A stepper motor's shaft carries a rotor of toothed steel packs and ring magnets, 35.04 mm in the smallest bore, which fills 39 to 180 mm behind the mounting face, slides on from the rear and has tongues 5.96 mm wide and 2 mm deep; a 10 mm collar with a 34.97 mm bore closes it. Bearings of 20 mm bore and 14 mm width start 4 and 209 mm behind that face, the front one held by a 20 x 1.2 circlip ahead of it, and 40 mm of 19 mm shaft stands out in front for a coupling with a 6 x 6 x 20 key. It passes 30 N m with 720 N sideways 30 mm out and 260 N inward, while the magnets pull the rotor sideways by up to 1.8 kN across a 0.125 mm air gap; 1,500 a year.

The ring magnets rule out ordinary steel, which would short-circuit them through the bore. Stainless steel 303 is practically non-magnetic and turns well.

Stiffness sets the middle. The seat is 35 mm thick, because every hundredth of bending comes out of the air gap; at 28 mm it would be only 41% as stiff. A 44 mm stop, 8 mm long, locates the first pack. From the rear, the packs pass over a 28 mm neck, and their tongues run in a groove 6 mm wide and 2.5 mm deep, open at that end.

The 28 mm necks also make the bearings' shoulders. Journals are 20.01 mm for a press fit, with a relief at each ground shoulder. The keyway is 3.5 mm deep. A 15.5 mm circle beneath it sees 41 MPa of shear at 30 N m, which 303 carries easily. Centres in both ends stay in the part: seats and journals are ground on them, and so are the rotor's teeth later.

The model, in CadQuery:

```python
"""Shaft. z = 0 is the mounting face; the keyway and the tongues' groove, which is open to the rear, look along x."""

import math
import cadquery as cq

plate_t = 14
collar_len = 5
body_len = 230
cover_len = 19
tube_len = body_len - cover_len - plate_t - collar_len
tube_at = -plate_t - collar_len
cover_at = tube_at - tube_len
lead_in = 0.5
sheet_t, sheets = 0.5, 282
core_len = sheets * sheet_t
core_at = -39
seat_d = 35  # thick, to stand the magnets' side pull
stop_d, stop_len = 44, 8
collar_t = 10
groove_w, groove_depth = 6, 2.5  # along the seat, for the sheets' tongues
shaft_d, shaft_out = 19, 40
key_w, key_len, key_depth, key_back = 6, 20, 3.5, 3
keyway_w, keyway_len = key_w - 0.02, key_len + key_w / 2  # P9
centre_d = 4
relief_w, relief_depth = 2, 0.3  # at each ground shoulder
neck_d = 28  # the bearings' shoulders; the tongues pass over it
bearing_bore = 20
bearing_w = 14
journal_d = bearing_bore + 0.01
front_bearing_at = -4
cover_dish = 2
rear_bearing_at = cover_at + cover_dish
clip_bore = 19
clip_groove_w, clip_land = 1.3, 1.7
cap_at = front_bearing_at - bearing_w


def turned(points):
    """The half section of a round piece, from (radius, z) corners."""
    return cq.Workplane("XZ").polyline(points).close()


shaft_end = rear_bearing_at - bearing_w
keyway_at = shaft_out - key_back - keyway_len / 2
seat_end = core_at - core_len - collar_t
clip_land_at = front_bearing_at + clip_groove_w + clip_land


def shaft_profile():
    """(radius, z) from the tip to the rear end."""
    tip, journal, seat = shaft_d / 2, journal_d / 2, seat_d / 2
    front, stop, groove = cap_at, core_at + stop_len, front_bearing_at + clip_groove_w
    return [
        (tip - lead_in, shaft_out), (tip, shaft_out - lead_in), (tip, clip_land_at + 2 * lead_in), (journal, clip_land_at),
        (journal, groove), (clip_bore / 2, groove), (clip_bore / 2, front_bearing_at), (journal, front_bearing_at),
        (journal, front + relief_w), (journal - relief_depth, front + relief_w), (journal - relief_depth, front),
        (neck_d / 2, front), (neck_d / 2, stop), (stop_d / 2 - lead_in, stop), (stop_d / 2, stop - lead_in), (stop_d / 2, core_at),
        (seat - relief_depth, core_at), (seat - relief_depth, core_at - relief_w), (seat, core_at - relief_w),
        (seat, seat_end), (seat - lead_in, seat_end - 2 * lead_in), (neck_d / 2, seat_end - 2 * lead_in), (neck_d / 2, rear_bearing_at),
        (journal - relief_depth, rear_bearing_at), (journal - relief_depth, rear_bearing_at - relief_w), (journal, rear_bearing_at - relief_w),
        (journal, shaft_end + lead_in), (journal - lead_in, shaft_end)]


groove_len, groove_at = core_at - seat_end + groove_w + 2, (core_at + seat_end) / 2 - 1

centre_depth = centre_d / 2 / math.tan(math.radians(30))
shaft = turned([(0, shaft_out - centre_depth), (centre_d / 2, shaft_out), *shaft_profile(),
                (centre_d / 2, shaft_end), (0, shaft_end + centre_depth)]).revolve(360, (0, 0, 0), (0, 1, 0))
keyway = (
    cq.Workplane("YZ", origin=(shaft_d / 2 - key_depth, 0, keyway_at))
    .slot2D(keyway_len, keyway_w, 90)
    .extrude(key_w)
)
tongue_groove = (
    cq.Workplane("YZ", origin=(seat_d / 2 - groove_depth, 0, groove_at))
    .slot2D(groove_len, groove_w, 90)
    .extrude(stop_d / 2)
)

result = shaft.cut(keyway).cut(tongue_groove)
```
